A gripper jaw swings 22° on a greased 5.97 mm pin, in a housing slot 12.46 mm wide that side screws can narrow by up to 0.08 mm. Take the pin's axis as datum, with the jaw pointing up. A link pushes on a 6 mm dowel 8 mm inboard and 8 mm below; its end is 5.8 mm thick with a 4.5 mm eye radius. The housing's top is 14.2 mm above the datum. Beyond it the jaw carries a customer's finger, fixed by one M5 screw midway between two 4 mm dowels 14.4 mm apart. At worst the link pushes with 3.7 kN and the jaw carries 36 N m, gripping up to 74 mm from the pin. We need 1,200 a year.

The pin holes and sides wear while the finger takes bending, so the jaw is milled from 16MnCr5 and case hardened only at hub and tail. The finger keeps a tough core where it is drilled.

The hub is 12.3 mm thick, which leaves it free when the slot is drawn in. Above 13 mm the finger thins to 7 mm. At that root the bending is 36 × 61/74 = 30 N m on a 7 × 11.2 mm section, about 200 MPa.

The tail is forked 6 mm wide round the link. The fork's floor is 5 mm from the dowel's axis, 0.5 mm clear of the eye, and its mouth is chamfered to lead the link in. A 6 mm radius fills the throat between finger and tail.

The part in FreeCAD (millimetres):

```python
"""Jaw."""

from math import asin, degrees, sqrt
import FreeCAD as App
import Part
from FreeCAD import Vector

EDGE = 0.5
LEAD_IN = 0.3
SLOT_W = 12.5
PIVOT_D = 6
M5 = (5, 0.8)
JAW_W, JAW_LENGTH, FINGER_T = 11.2, 39.5, 7
FINGER_HOLE_Z, FINGER_PITCH, FINGER_SINK = 27, 7.2, 0.2
FINGER_DOWEL_D = 4  # H7 for ISO 8734 dowels, behind a lead-in 4.6 across
HUB_T, HUB_TOP, HUB_ROOT_R = SLOT_W - 0.2, 13, 1  # the hub stays free in the anodised slot when the cross screws draw the cheeks in
TAIL_IN, TAIL_DOWN, THROAT_R = 8, 8, 6
FORK_W, FORK_ROOT_R = 6, 0.5
EYE_R = 4.5
EYE_CLEAR = 5
DOWEL_D = 6
DOWEL_RUN_D = DOWEL_D + 0.03  # in links and jaws; the link pins push in by hand, and the slot's walls keep them in
FORK_FLOOR, FORK_DEPTH = sqrt(TAIL_IN**2 + TAIL_DOWN**2) - EYE_CLEAR, EYE_CLEAR + EYE_R
BOTH = (1, -1)


def jaw_outline():
    """Finger, hub and tail, in the plane of the swing."""
    reach = sqrt(TAIL_IN**2 + TAIL_DOWN**2)
    tail = Vector(-TAIL_IN, 0, -TAIL_DOWN)
    along = Vector(tail).normalize()
    lean = 90 - degrees(asin((JAW_W / 2 - EYE_R) / reach))
    upper, lower = (App.Rotation(Vector(0, -1, 0), s * lean).multVec(along) for s in (-1, 1))
    right = Vector(1, 0, 0)
    r = JAW_W / 2

    # The throat's arc touches the finger's side and the tail's upper side
    throat_x = -r - THROAT_R
    throat = Vector(throat_x, 0, (r + THROAT_R - upper.x * throat_x) / upper.z)
    throat_top = throat + right * THROAT_R
    throat_end = throat - upper * THROAT_R
    throat_mid = throat + (right - upper).normalize() * THROAT_R

    finger = [
        right * r,
        Vector(r, 0, JAW_LENGTH - LEAD_IN),
        Vector(r - LEAD_IN, 0, JAW_LENGTH),
        Vector(-r + LEAD_IN, 0, JAW_LENGTH),
        Vector(-r, 0, JAW_LENGTH - LEAD_IN),
        throat_top,
    ]
    edges = [Part.LineSegment(a, b).toShape() for a, b in zip(finger, finger[1:])]
    edges += [
        Part.Arc(throat_top, throat_mid, throat_end).toShape(),
        Part.LineSegment(throat_end, tail + upper * EYE_R).toShape(),
        Part.Arc(tail + upper * EYE_R, tail + along * EYE_R, tail + lower * EYE_R).toShape(),
        Part.LineSegment(tail + lower * EYE_R, lower * r).toShape(),
        Part.Arc(lower * r, (lower + right).normalize() * r, right * r).toShape(),
    ]
    return Part.Face(Part.Wire(edges))


def round_long_edges(box, radius):
    """Round the edges that run across the jaw, 2 * JAW_W long."""
    return box.makeFillet(radius, [e for e in box.Edges if abs(e.Length - 2 * JAW_W) < 1e-6])


def fork_gap():
    """The gap that takes a link's eye, from its floor along X, with a lead-in at the tip."""
    gap = Part.makeBox(2 * FORK_DEPTH, FORK_W, 2 * JAW_W, Vector(0, -FORK_W / 2, -JAW_W))
    gap = round_long_edges(gap, FORK_ROOT_R)
    for s in BOTH:
        centre = Vector(FORK_DEPTH, s * FORK_W / 2, -JAW_W)
        corners = [centre + Vector(x, y, 0) * EDGE for x, y in ((1, 0), (0, 1), (-1, 0), (0, -1), (1, 0))]
        gap = gap.fuse(Part.Face(Part.makePolygon(corners)).extrude(Vector(0, 0, 2 * JAW_W)))
    return gap.removeSplitter()


outline = jaw_outline()
outline.translate(Vector(0, -HUB_T / 2, 0))
jaw = outline.extrude(Vector(0, HUB_T, 0))

# The finger is thinner than the hub
for s in BOTH:
    y = FINGER_T / 2 if s > 0 else -FINGER_T / 2 - HUB_T
    side = Part.makeBox(2 * JAW_W, HUB_T, JAW_LENGTH, Vector(-JAW_W, y, HUB_TOP))
    jaw = jaw.cut(round_long_edges(side, HUB_ROOT_R))

# Fork for the link
toward_tail = Vector(-TAIL_IN, 0, -TAIL_DOWN).normalize()
fork = fork_gap()
fork.Placement = App.Placement(toward_tail * FORK_FLOOR, App.Rotation(Vector(1, 0, 0), toward_tail))
jaw = jaw.cut(fork)

# Pivot, link pin, and the M5 thread and two dowel holes that take the top finger
for x, z, d, t, edge in (
    (0, 0, PIVOT_D, HUB_T, LEAD_IN),
    (-TAIL_IN, -TAIL_DOWN, DOWEL_RUN_D, HUB_T, LEAD_IN),
    (0, FINGER_HOLE_Z, M5[0], FINGER_T, FINGER_SINK),
    *[(0, FINGER_HOLE_Z + k * FINGER_PITCH, FINGER_DOWEL_D, FINGER_T, LEAD_IN) for k in BOTH],
):
    jaw = jaw.cut(Part.makeCylinder(d / 2, t + 2, Vector(x, -t / 2 - 1, z), Vector(0, 1, 0)))
    for s in BOTH:
        sink_r = d / 2 + edge
        jaw = jaw.cut(Part.makeCone(sink_r, 0, sink_r, Vector(x, s * t / 2, z), Vector(0, -s, 0)))

result = jaw.removeSplitter()
Part.show(result)
```
